Inside a robot mower's hollow side bumper, a contact strip must be backed by something soft that gives way once the strip has switched. The backing fills the 15 mm between the band's upright wall and the strip's rear face, which is 9 mm high, and stands on a flat ledge; from the nose it follows the bumper, whose centre line runs 10.5 mm outside that wall through 45° at 152 mm radius, 357 mm straight, 90° at 92 mm and 90 mm straight. Five screw bosses of 8.4 mm diameter rise from the ledge with their centres 5 mm from the wall, at 35, 188, 349, 509 and 670 mm from the front end along the line through them. Contact strip leads 3 mm thick run over the backing's top and through 12 mm holes in the wall, centred 9.5 mm above the ledge. Water can get in, and 8,000 are needed a year, half for each side.

The backing must squash easily, spring back and not soak up water, so I take closed-cell EPDM foam. Its shape is a curved strip in plan with one constant height. That suits a steel-rule die: the whole curve is cut flat from 12 mm sheet, and the sheet's thickness becomes the height. The 12 mm support the strip's 9 mm with a little over.

In plan the strip is 15 mm wide, from wall to contact strip. Five notches, 10 mm wide and open toward the wall, fit round the bosses with 0.8 mm on each side. They leave 5.5 mm of foam in front of each boss, so the bumper gives less there than between them.

Top and bottom are alike, so the same piece turned over serves the other side. It needs no holes, because it is bonded to the wall and the contact strip is bonded to it. It covers the lower 8.5 mm of each lead hole and leaves 3.5 mm for the lead, so the leads' 10 mm plugs must go through the wall before the cushion is bonded in.

The part in FreeCAD (millimetres):

```python
"""Right side cushion, in its place on the mower: x = 0 is the mower's middle, the nose points to -y, z = 0 is the ground and the ledge is at z = 75.5."""

import math
import FreeCAD as App
import Part
from FreeCAD import Vector

UP = Vector(0, 0, 1)
WALL = 3  # thickness of the band's ledge
BUMPER_Z = 82
BUMPER_R = 12
BUMPER_WALL = 2.5
BUMPER_HALF, BUMPER_FRONT, BUMPER_BACK = 333.5, -343, 258  # its centre line
BUMPER_CORNERS = (152, 92)
TAIL_GAP = 152  # band and bumper end this far from the mower's middle
RAIL_Z = BUMPER_Z - BUMPER_R + BUMPER_WALL
RAIL_SCREW_IN = 5.5  # inside the bumper's centre line
RAIL_SHARES = (0.05, 0.27, 0.5, 0.73, 0.96)  # screws along a section
STRIP = (4.5, 8.5)
CUSHION_Z, CUSHION_H = RAIL_Z + WALL, 12  # foam behind the strips, which gives way after they have switched
BAND_HALF = 323
SPLIT = -45  # angle at which the side section starts on the nose corner

# centres of the nose and tail corners
A = Vector(BUMPER_HALF - BUMPER_CORNERS[0], BUMPER_FRONT + BUMPER_CORNERS[0], 0)
B = Vector(BUMPER_HALF - BUMPER_CORNERS[1], BUMPER_BACK - BUMPER_CORNERS[1], 0)


def polar(r, angle):
    return Vector(r * math.cos(math.radians(angle)), r * math.sin(math.radians(angle)), 0)


def bumper_at(share, inward=0.0):
    """The point and heading at a share of the side section's length, from nose to tail."""
    r0, r1 = (r - inward for r in BUMPER_CORNERS)
    nose, side = r0 * math.radians(-SPLIT), B.y - A.y
    corner, tail = r1 * math.pi / 2, B.x - TAIL_GAP
    d = share * (nose + side + corner + tail)
    if d < nose:
        angle = SPLIT + math.degrees(d / r0)
        return A + polar(r0, angle), angle + 90
    d -= nose
    if d < side:
        return A + Vector(r0, d, 0), 90
    d -= side
    if d < corner:
        angle = math.degrees(d / r1)
        return B + polar(r1, angle), angle + 90
    d -= corner
    return B + Vector(-d, r1, 0), 180


def bend(centre, r, t0, t1):
    return Part.Arc(*[centre + polar(r, t) for t in (t0, (t0 + t1) / 2, t1)]).toShape()


def along_bumper(outward, start, tail_x):
    """Edges beside the bumper's centre line, from nose to tail, and the points at their two ends."""
    r0, r1 = (r + outward for r in BUMPER_CORNERS)
    first, last = A + polar(r0, start), Vector(tail_x, B.y + r1, 0)
    edges = [
        bend(A, r0, start, 0),
        Part.makeLine(A + Vector(r0, 0, 0), B + Vector(r1, 0, 0)),
        bend(B, r1, 0, 90),
        Part.makeLine(B + Vector(0, r1, 0), last)]
    return edges, first, last


start = bumper_at(0.001)[1] - 90
tail_x = bumper_at(0.999)[0].x
inner, inner_first, inner_last = along_bumper(BAND_HALF - BUMPER_HALF, start, tail_x)
outer, outer_first, outer_last = along_bumper(STRIP[0], start, tail_x)
tail_end = Part.makeLine(inner_last, outer_last)
nose_end = Part.makeLine(outer_first, inner_first)
profile = Part.Face(Part.Wire(inner + [tail_end] + outer[::-1] + [nose_end]))
profile.translate(UP * CUSHION_Z)
foam = profile.extrude(UP * CUSHION_H)

# round the band's bosses
boss = Part.makeBox(10, 16.5, 20, Vector(-5, -4.5, RAIL_Z))
boss = boss.makeFillet(3, [e for e in boss.Edges if e.BoundBox.ZLength > 19])
pockets = []
for t in RAIL_SHARES:
    point, heading = bumper_at(t, RAIL_SCREW_IN)
    pockets.append(boss.transformed(App.Placement(point, App.Rotation(UP, heading)).toMatrix()))

result = foam.cut(pockets)
Part.show(result)
```
